- Rudder of a 2.5 m drone, hinged behind a fixed fin whose section it continues. Travel 25° each way.
- Datum: where the hinge line crosses the tailplane's mid-plane. The line leans aft by 20° going up.
- Thickness of the common section at the hinge line: about 10 mm at the rudder's foot, 58 mm below the datum; 12 mm at 48 above; 7 mm at 183 above. The fin stands on the tailplane; below that, the boom's flat end lies ahead of the rudder, with the same gap.
- Three pinned hinges at 22, 105 and 188 mm along the line: leaves 12 wide, 9 deep and 1 mm thick, with 2.5 mm between fin and rudder.
- Control horn on the right side at 44 mm: base 15 x 16 mm, from 5 to 21 mm behind the line. A backing plate on the left clamps to a grip of 8 mm, with two posts 4.8 mm thick.
- A 2 mm wire crosses at datum height, 4 mm behind the line, and must stay free. So must the tailplane's blunt rear edge, 11.5 mm thick, which ends 2.75 mm behind the datum.
- Hinge torque 0.12 N m at 25 m/s.
- Far aft, so every gram counts. 500 yearly.

Mass at the tail has to be balanced in the nose, so the rudder is solid moulded foam with no frame. The mould parts on the middle plane, and the trailing edge is 3 mm thick, which the foam still fills.

The chord behind the hinge is about 70 mm. The surface runs the fin's full height and below the tailplane, which gives area without a taller fin.

The front edge has a narrow land, then falls away at 27° on both sides. That is 2° more than the travel, so the rudder never jams on the fin. Three slots, 9.3 mm deep, take the hinge leaves with glue.

Screws alone would pull out of foam. At the horn both sides have flat seats with 8.5 mm of foam between them. Horn and backing plate close to 8 mm, so they squeeze it by 0.5 mm and stay tight. Two holes pass the posts.

A notch 18 mm high, which reaches 12 mm behind the hinge line, lets the crossing wire and the tailplane's rear edge stay clear at full travel.

The model, in CadQuery:

```python
"""Rudder."""

import math
import cadquery as cq

EDGE = 3  # trailing edges, the least that foam fills
HINGE_GAP = 2.5
LEAF = (12, 9, 1)
HORN_SEAT, HORN_GRIP, HORN_SQUEEZE = 4, 8, 0.5
HORN_BASE_W = 15
HORN_BASE_Y = (-21, -5)
HORN_SCREWS = [(-4.5, -13), (4.5, -13)]
BACKING_BOSS = 4.8
TAIL_Z = 82
FIN = [(24, -760, -866, 10), (33, -705, -879, 12), (72, -664, -893, 15), (130, -710, -910, 15), (190, -759, -928, 10), (265, -823, -951, 7.5), (283, -841, -954, 6.5), (291, -866, -947, 4.5)]
RUDDER_Y, RUDDER_RAKE, RUDDER_THROW = -821, 20, 25
RUDDER_HINGE_Z, RUDDER_LINK_Z = (22, 105, 188), 44
FIN_AT = cq.Location((0, RUDDER_Y, TAIL_Z), (1, 0, 0), RUDDER_RAKE)


def block(x, y, z):
    """A box between two limits on each axis."""
    size = [abs(b - a) for a, b in (x, y, z)]
    middle = tuple((a + b) / 2 for a, b in (x, y, z))
    return cq.Workplane("XY").box(*size).translate(middle)


def about(middle, size):
    return middle - size / 2, middle + size / 2


def even(rows, count):
    """Rows on curves that pass through the given ones and never overshoot them, closer together where they bend."""
    steps = [max(abs(v - u) for u, v in zip(a, b)) ** 0.6 for a, b in zip(rows, rows[1:])]
    rates = [[(v - u) / h for u, v in zip(a, b)] for a, b, h in zip(rows, rows[1:], steps)]
    slopes = [rates[0], *([2 * p * q / (p + q) if p * q > 0 else 0 for p, q in zip(a, b)] for a, b in zip(rates, rates[1:])), rates[-1]]
    out = []
    for i in range(count):
        s, k = i * sum(steps) / (count - 1), 0
        while k < len(steps) - 1 and s > steps[k]:
            s, k = s - steps[k], k + 1
        t, h = s / steps[k], steps[k]
        out.append([(1 + 2 * t) * (1 - t) ** 2 * a + t * (1 - t) ** 2 * h * p + t * t * (3 - 2 * t) * b + t * t * (t - 1) * h * q
                    for a, b, p, q in zip(rows[k], rows[k + 1], slopes[k], slopes[k + 1])])
    return out


def foil_section(front, back, thick, place, edge=EDGE):
    """A NACA four-digit section with a blunt trailing edge; place turns (along, across) into a point."""
    shares = [1, 0.85, 0.7, 0.5, 0.3, 0.15, 0.06, 0.015]
    half = [5 * (thick - 0.3 * edge) * (0.2969 * u ** 0.5 - 0.126 * u - 0.3516 * u ** 2 + 0.2843 * u ** 3 - 0.1036 * u ** 4) + edge * u / 2 for u in shares]
    flat = [*zip(shares, half), (0, 0), *zip(shares[::-1], (-h for h in half[::-1]))]
    points = [place(front + (back - front) * u, h) for u, h in flat]
    run = [-u ** 0.5 for u in shares] + [0] + [u ** 0.5 for u in shares[::-1]]
    return cq.Wire.assembleEdges([cq.Edge.makeSpline(points, parameters=run), cq.Edge.makeLine(points[-1], points[0])])


def fin_loft():
    """Fin and rudder as one, with z along the rudder's hinge line."""
    into = FIN_AT.inverse
    sections = [
        foil_section(front, back, thick, lambda y, h: cq.Vector(*(into * cq.Location((h, y, z))).toTuple()[0]))
        for z, front, back, thick in even(FIN, 20)
    ]
    return cq.Workplane(obj=cq.Solid.makeLoft(sections))


def horn_seats(z):
    """Flat seats for a horn and its backing plate, which squeeze the foam until the plate's posts meet the horn."""
    across, along = about(z, HORN_BASE_W + 0.4), (HORN_BASE_Y[0] - 0.2, HORN_BASE_Y[1] + 0.2)
    start, end = HORN_SEAT - HORN_GRIP - 1, HORN_SEAT + 1
    posts = (
        cq.Workplane("YZ", origin=(start, 0, z))
        .pushPoints([(y, -x) for x, y in HORN_SCREWS])
        .circle((BACKING_BOSS + 1) / 2)
        .extrude(end - start)
    )
    return (
        block((HORN_SEAT, HORN_SEAT + 6), (along[0], 0), across)
        .union(block((HORN_SEAT - HORN_GRIP - 8, HORN_SEAT - HORN_GRIP - HORN_SQUEEZE), along, across))
        .union(posts)
    )


def behind_hinge(z, angle):
    """What lies behind a hinge line, bevelled by an angle on each side so that it can swing."""
    land, far, front = 1, 30, -HINGE_GAP / 2
    lean = front - (far - land) * math.tan(math.radians(angle))
    return (
        cq.Workplane("XY", origin=(0, 0, z[0]))
        .polyline([(-land, front), (land, front), (far, lean), (far, -150), (-far, -150), (-far, lean)])
        .close()
        .extrude(z[1] - z[0])
    )


rudder = (
    fin_loft()
    .intersect(behind_hinge((-100, 260), RUDDER_THROW + 2))
    .cut(block((-20, 20), (-12, 0), (-8, 10)))  # the crossing wire and the tailplane's rear edge stand in here
)

# Slots for the hinges' leaves, behind the hinge line
for z in RUDDER_HINGE_Z:
    rudder = rudder.cut(block(about(0, LEAF[2]), (-(HINGE_GAP / 2 + LEAF[1] + 0.3), 0), about(z, LEAF[0] + 0.4)))

rudder = rudder.cut(horn_seats(RUDDER_LINK_Z))

result = rudder
```
